Twenty-seven of these a glove, 810,000 a year, hold thin-walled bellows above a flexible rail. The bellows' neck is 9 mm in diameter, with its axis 12 mm above the cloth, and must go in and come out from the side by hand, because folds 16 mm across lie at both ends of it. Those folds leave 6.7 mm of length. The rail has an opening 6.7 by 13.2 mm, in a collar 3.5 mm high, and beneath it a recess 1.2 mm high and 15.4 mm wide; the piece is put in from below before the bellows is fitted. Under pressure the bellows pushes with 19 N along its axis, and it bends by up to 36° from one side of the piece to the other. Nothing may stand more than 30 mm above the cloth.

At a 36° bend the two thrusts lift the neck with 2 × 19 × sin 18° = 12 N. Side entry means one flank is open, so the other carries that load in bending: 12 × 5.6/(6.5 × 1.8²/6) = 19 MPa. ABS yields at about twice that, and it snaps and bonds well. Cycling has to confirm its life.

The eye is 9.2 mm, open through a 6.5 mm throat with a flared lead-in. The soft neck squeezes through and stays in.

The foot is 13 mm wide, with flanges 1.1 mm out and 1.2 mm thick. They catch under the collar, so the lift presses them against it.

At 810,000 a year, plastic and cooling time count. The piece is injection moulded along the bellows' axis and cored from both ends, leaving 1.8 mm walls round a 2 mm web. The mould needs no side core, since throat and flanges run straight through. The top is slightly crowned, at 19.2 mm, and has two dimples, at 0.15 mm shallow enough to spring out of the mould.

The model, in CadQuery:

```python
"""Clip."""

import math
import cadquery as cq

DRAFT = 0.6
CLIP_L = 6.5
AXIS_Z = 12
NECK_D = 9
EYE_D = NECK_D + 0.2
THROAT = NECK_D - 2.5
LEAD_IN = 1
CLIP_W, CLIP_TOP, CLIP_CROWN, CLIP_R = 13, 19.2, 0.8, 1.1
CLIP_WALL, CLIP_WEB = 1.8, 2  # a frame round a slotted web
DIMPLE_D, DIMPLE_DEEP, DIMPLE_Y = 2.4, 0.15, 2.4
FOOT_LIP = 1.1
FOOT_T = 1.2
BLOCK_W = 14.5


def flanged_post(width, top, crown, radius, lip=FOOT_LIP):
    """A post on a flanged foot, drawn across the digit."""
    side = width / 2
    section = (
        cq.Sketch()
        .segment((-side, top - crown), (-side, 0))
        .segment((-side, 0), (side, 0))
        .segment((side, 0), (side, top - crown))
        .arc((side, top - crown), (0, top), (-side, top - crown))
        .assemble()
        .vertices(">Y")
        .fillet(radius)
    )
    start = (-CLIP_L / 2, 0, 0)
    post = cq.Workplane("YZ", origin=start).placeSketch(section).extrude(CLIP_L, taper=DRAFT)
    foot = (
        cq.Workplane("YZ", origin=start)
        .center(0, FOOT_T / 2)
        .rect(width + 2 * lip, FOOT_T)
        .extrude(CLIP_L, taper=DRAFT)
    )
    return post.union(foot)


def keyhole(diameter=EYE_D, throat=THROAT):
    """An eye on the bellows' axis, open toward -Y through a narrower throat with a lead-in."""
    lip, mouth = -math.sqrt(diameter ** 2 - throat ** 2) / 2 - LEAD_IN, -BLOCK_W / 2 - 0.5
    upper = [(0, throat / 2), (lip, throat / 2), (mouth, throat / 2 + LEAD_IN)]
    start = (-CLIP_L / 2, 0, AXIS_Z)
    eye = cq.Workplane("YZ", origin=start).circle(diameter / 2).extrude(CLIP_L, taper=-DRAFT)
    slot = (
        cq.Workplane("YZ", origin=start)
        .polyline(upper + [(y, -z) for y, z in upper[::-1]])
        .close()
        .extrude(CLIP_L, taper=-DRAFT)
    )
    return eye.union(slot)


def clip_hollow():
    """The clip is cored out on each side of its web."""
    floor, roof = CLIP_WALL, CLIP_TOP - CLIP_CROWN / 2 - CLIP_WALL
    outline = cq.Sketch().rect(CLIP_W - 2 * CLIP_WALL, roof - floor).vertices().fillet(CLIP_R)
    return (
        cq.Workplane("YZ", origin=(-CLIP_L / 2, 0, (floor + roof) / 2))
        .placeSketch(outline)
        .extrude((CLIP_L - CLIP_WEB) / 2, taper=DRAFT)
    )


hollow = clip_hollow()
ball = (DIMPLE_D ** 2 / 4 + DIMPLE_DEEP ** 2) / (2 * DIMPLE_DEEP)
ball_z = CLIP_TOP - CLIP_CROWN * (2 * DIMPLE_Y / CLIP_W) ** 2 + ball - DIMPLE_DEEP
dimples = (
    cq.Workplane("XY", origin=(0, 0, ball_z))
    .pushPoints([(0, -DIMPLE_Y), (0, DIMPLE_Y)])
    .sphere(ball)
)

result = (
    flanged_post(CLIP_W, CLIP_TOP, CLIP_CROWN, CLIP_R)
    .cut(keyhole())
    .cut(hollow)
    .cut(hollow.mirror("YZ"))
    .cut(dimples)
)
```
